- Cover for the electronics on a small drone's deck; 150 a year, dripping and dusty places.
- Datum: deck top, x forward from the craft's centre, y left.
- Fixed from below by six M2.5 screws that rise 4 mm above the deck at (−129.3, ±19.8), (−53, ±22.6), (12, ±29.3).
- Covers a 78 × 50 board centred at x 4, and a heat sink (x −23.5 to 31.5, y ±20, top z 35.8) that needs air from both sides.
- Carries a 58 g radio, 78 × 30 × 15, top at z 37.5. Its M2 ears, 62 × 37 apart about x −67, have their upper faces at z 31.5.
- A socket panel, 29.4 wide and 28.5 high, stands on the deck at x −134. The cover must lift off past it.
- Two antenna grommets, 4 mm holes, at (−50, ±19.5); a 3 mm pilot light on the left.
- Motor leads enter near (−40, ±32) and (33, ±33); nose cables leave forward at x 66.

At 150 a year a mould with slides for side openings would not pay. The cover is sintered in PA12 as one shell with 1.6 mm walls, and its undercuts cost nothing.

The plan follows the contents: 49 mm wide at the tail, 68 mm at the heat sink, with a low step at the front for the cables. The flat part of the inner roof lies 38.4 mm above the deck, 0.9 mm over the radio.

Each side has six slots, 1.7 mm high and 58 mm long, less a 2 mm mullion: 6 × 1.7 × 56 = 570 mm² of opening, less 12 mm² on the left, where the pilot light's boss crosses a slot. A sloping slat stands out 1.8 mm over each slot and sheds drips.

Six 7 mm bosses take heat-set M2.5 inserts, and four posts from the roof take M2 inserts for the radio. A 30 mm notch in the rear wall clears the socket panel, so the cover lifts straight off. Hooded arches let in the rear motor leads.

CAD program (build123d, mm):

```python
"""Housing. Heights are from the middle of the deck, 1.5 mm below its top."""

from build123d import *

DECK_T = 3
TOP = DECK_T / 2
WALL = 1.6
TAIL, FRONT, STEP_FRONT = -134, 50, 66
TAIL_HALF, WAIST_HALF, WIDE_HALF, STEP_HALF = 24.5, 27, 34, 20
HOUSING_PLAN = [(TAIL, TAIL_HALF), (-80, TAIL_HALF), (-75, WAIST_HALF), (-48, WAIST_HALF), (-35, WIDE_HALF), (36, WIDE_HALF), (FRONT, 22)]
ROOF, STEP_ROOF, ROOF_EDGE, PLAN_CORNER = 41.5, 26, 4, 6
HUMP_FROM, HUMP_TO, HUMP_H, HUMP_R = -80, 28, 7, 26
LOUVRE_FROM, LOUVRE_TO, LOUVRE_Z, LOUVRE_PITCH, LOUVRES = -27, 31, 8.5, 4.7, 6
BOSSES = [(x, side * y) for x, y in ((-129.3, 19.8), (-53, 22.6), (12, 29.3)) for side in (1, -1)]
BOSS_D, BOSS_H = 7, 7
PANEL_HALF, PANEL_TOP, PANEL_PLAY = 14.7, 30, 0.3  # the socket panel stands on the deck and fills a notch in the rear wall
ANTENNA_X, ANTENNA_Y = -50, 19.5
PILOT_X, PILOT_Z = -7, 26
ARCH_D, ARCH_Z = 7.4, TOP + 0.3  # way of the rear motors' leads through their hoods
RADIO_X = -67
RADIO_HOLES = (62, 37)
RADIO_EAR_Z = 31
ON_FLOOR = (Align.CENTER, Align.CENTER, Align.MIN)
CUT = Mode.SUBTRACT


def grid(dx, dy, x=0, y=0):
    """The four corners of a hole pattern."""
    return [(x + i * dx / 2, y + k * dy / 2) for i in (1, -1) for k in (1, -1)]


def facing(point, way):
    """A place whose z points the given way."""
    return Location(Plane(origin=point, z_dir=way))


def rod(a, b, d, mode=Mode.ADD):
    """A round boss or hole from a to b."""
    with Locations(facing(a, Vector(b) - Vector(a))):
        Cylinder(d / 2, (Vector(b) - Vector(a)).length, align=ON_FLOOR, mode=mode)


def taper(a, b, d_a, d_b, mode=Mode.ADD):
    """A cone or a lead-in from a to b."""
    with Locations(facing(a, Vector(b) - Vector(a))):
        Cone(d_a / 2, d_b / 2, (Vector(b) - Vector(a)).length, align=ON_FLOOR, mode=mode)


def block(xs, ys, zs, mode=Mode.ADD, r=0, about=Axis.Z):
    """A block between limits, its edges along one axis rounded."""
    (x0, x1), (y0, y1), (z0, z1) = sorted(xs), sorted(ys), sorted(zs)
    solid = Solid.make_box(x1 - x0, y1 - y0, z1 - z0, Plane(origin=(x0, y0, z0)))
    add(solid.fillet(r, solid.edges().filter_by(about)) if r else solid, mode=mode)


RADIO_SCREWS = grid(*RADIO_HOLES, RADIO_X)


def housing_plan(grow=0.0):
    with BuildSketch() as plan:
        Polygon(*HOUSING_PLAN[::-1], *[(x, -y) for x, y in HOUSING_PLAN], align=None)
        fillet(plan.vertices(), PLAN_CORNER)
        if grow:
            offset(amount=grow)
    return plan.sketch


def hump(shrink=0.0):
    """The swelling of the roof: an arc turned about a lengthwise axis."""
    axis_z = ROOF + HUMP_H - HUMP_R
    with BuildPart() as body:
        with BuildSketch(Plane.XZ):
            with BuildLine():
                ThreePointArc((HUMP_FROM - 2, ROOF - 0.5 - shrink), ((HUMP_FROM + HUMP_TO) / 2, ROOF + HUMP_H - shrink), (HUMP_TO + 2, ROOF - 0.5 - shrink))
                Polyline((HUMP_TO + 2, ROOF - 0.5 - shrink), (HUMP_TO + 2, axis_z), (HUMP_FROM - 2, axis_z), (HUMP_FROM - 2, ROOF - 0.5 - shrink))
            make_face()
        revolve(axis=Axis((0, 0, axis_z), (1, 0, 0)))
        split(bisect_by=Plane.XY.offset(ROOF - 4))
    return body.part


def housing_body(shrink=0.0):
    plan, crown = housing_plan(-shrink), hump(shrink)
    with BuildPart() as step:
        block((FRONT - 10, STEP_FRONT - shrink), (shrink - STEP_HALF, STEP_HALF - shrink), (TOP, STEP_ROOF - shrink), r=4 - shrink)
        fillet(step.edges().group_by(Axis.Z)[-1], 2.5 - shrink)
    with BuildPart() as body:
        extrude(Pos(0, 0, TOP) * plan, amount=ROOF - TOP - shrink)
        fillet(body.edges().group_by(Axis.Z)[-1], ROOF_EDGE - shrink)
        add(step.part)
        add(crown)
    return body.part


skin, room = housing_body(), housing_body(WALL)
heights = [LOUVRE_Z + k * LOUVRE_PITCH for k in range(LOUVRES)]
with BuildPart() as housing:
    add(skin)
    add(room, mode=CUT)
    # louvres: a sloping slat over each slot
    with BuildSketch(Plane.YZ.offset(LOUVRE_FROM)):
        for z in heights:
            Polygon((WIDE_HALF - 0.5, z), (WIDE_HALF + 1.8, z), (WIDE_HALF + 1.8, z + 0.6), (WIDE_HALF - 0.5, z + 3), align=None)
        mirror(about=Plane.YZ)
    extrude(amount=LOUVRE_TO - LOUVRE_FROM)
    for side in (1, -1):
        for z in heights:
            block((LOUVRE_FROM, LOUVRE_TO), (side * (WIDE_HALF - 3), side * (WIDE_HALF + 3)), (z - 1.7, z), CUT)
        block((11, 13), (side * (WIDE_HALF - 3), side * (WIDE_HALF - 0.7)), (TOP, ROOF - 4))  # mullion
        # arches for the motor leads
        taper((-40, side * 29.5, TOP), (-42, side * 33.2, TOP), 11, 10)
        rod((-38, side * 25.8, ARCH_Z), (-43, side * 35, ARCH_Z), ARCH_D, CUT)
        rod((28, side * 28, TOP + 1), (38, side * 38, TOP + 1), 8, CUT)
        rod((ANTENNA_X, side * ANTENNA_Y, ROOF - 3), (ANTENNA_X, side * ANTENNA_Y, ROOF + 1), 4, CUT)
    block((-60, 0), (-50, 50), (TOP - 8, TOP), CUT)
    for x, y in BOSSES:
        rod((x, y, TOP), (x, y, TOP + BOSS_H), BOSS_D)
        rod((x, y, TOP), (x, y, TOP + 5.8), 3.5, CUT)
    for x, y in RADIO_SCREWS:
        rod((x, y, RADIO_EAR_Z + 2), (x, y, ROOF - 1), 6)
        rod((x, y, RADIO_EAR_Z + 2), (x, y, RADIO_EAR_Z + 7.4), 3, CUT)
    block((TAIL - 1, TAIL + 3), (-PANEL_HALF - PANEL_PLAY, PANEL_HALF + PANEL_PLAY), (TOP - 5, PANEL_TOP + PANEL_PLAY), CUT, 2, Axis.X)
    block((STEP_FRONT - 3, STEP_FRONT + 1), (-12, 13.5), (TOP - 3, 22), CUT, 2, Axis.X)  # way out for the nose's cables
    rod((PILOT_X, WIDE_HALF - WALL, PILOT_Z), (PILOT_X, WIDE_HALF + 1.9, PILOT_Z), 7)
    rod((PILOT_X, WIDE_HALF - 3, PILOT_Z), (PILOT_X, WIDE_HALF + 3, PILOT_Z), 3.2, CUT)

result = housing.part
```
